- Part of a toy robot's shoulder: it clicks into a star wheel so that the arm holds its pose, one click every 15°.
- Distances run from the shoulder axis, square to it.
- Star wheel: acetal, 24 mm across, with 24 notches just over 1 mm deep whose flanks open about 52° to each side.
- Guide in the ABS back shell: square with 1 mm corners, 8 mm wide at its mouth 12.9 mm out and 7.8 mm at its floor 21 mm out.
- Spring: 5.5 mm outside diameter, 3.7 N/mm, 9 mm long when the plunger is in a notch. Its far end is 23 mm out.
- Stroke about 1 mm. The push rises from 11 to about 15 N.
- Silicone grease on all sliding faces.
- 120,000 a year.

The plunger must slide freely under a sideways push from the star wheel, and must not turn, or its nose would leave the notch's line. A square body solves the second point: 7.6 mm across in the 7.8 to 8 mm guide. It is 6.7 mm long behind the nose, so the play lets it tilt by less than 3°.

Acetal slides well on the greased acetal wheel and on ABS. It is injection moulded as a cup, open at the back, where the mould parts.

The nose is a ridge 1.8 mm high with flanks at about 49°, slightly steeper than the notches'. Its 0.4 mm flat tip doesn't reach the notch's bottom; the tip's two edges bear on the notch's flanks, so wear is taken up.

The spring sits 3 mm behind the tip in a 5.7 mm bore, which leaves walls of about 0.9 mm. Total length is 8.5 mm, so the rear rim still clears the guide's floor by 0.5 mm at full stroke.

The part in CadQuery (millimetres):

```python
"""Detent plunger. A square cup round the spring, long enough not to cock.

The nose's tip is at z = 0, which lies 11 mm from the shoulder axis when the plunger is in a notch; +Z points away from that axis and X runs along it.
"""

import math
import cadquery as cq

SPRING_D = 5.5
PLUNGER_AF = 7.6
PLUNGER_NOSE = 1.8
PLUNGER_SEAT = 3
PLUNGER_L = 8.5

width = PLUNGER_AF / 2 - 0.4

# The square body is PLUNGER_AF across at mid-length and narrows towards the nose
inset = math.tan(math.radians(0.5)) * (PLUNGER_L - PLUNGER_NOSE) / 2
side = PLUNGER_AF - 2 * inset
section = cq.Sketch().rect(side, side).vertices().fillet(1 - inset)
body = (
    cq.Workplane("XY", origin=(0, 0, PLUNGER_NOSE))
    .placeSketch(section)
    .extrude(PLUNGER_L - PLUNGER_NOSE, taper=-0.5)
)

# Wedge-shaped nose along X
nose = (
    cq.Workplane("YZ")
    .polyline([(0.2, 0), (2.3, PLUNGER_NOSE + 0.05), (-2.3, PLUNGER_NOSE + 0.05), (-0.2, 0)])
    .close()
    .extrude(width, both=True)
)

# Spring pocket, widening towards its mouth
pocket = (
    cq.Workplane("XY", origin=(0, 0, PLUNGER_SEAT))
    .circle((SPRING_D + 0.2) / 2)
    .extrude(PLUNGER_L + 1 - PLUNGER_SEAT, taper=-0.6)
)

result = body.union(nose).cut(pocket)
```
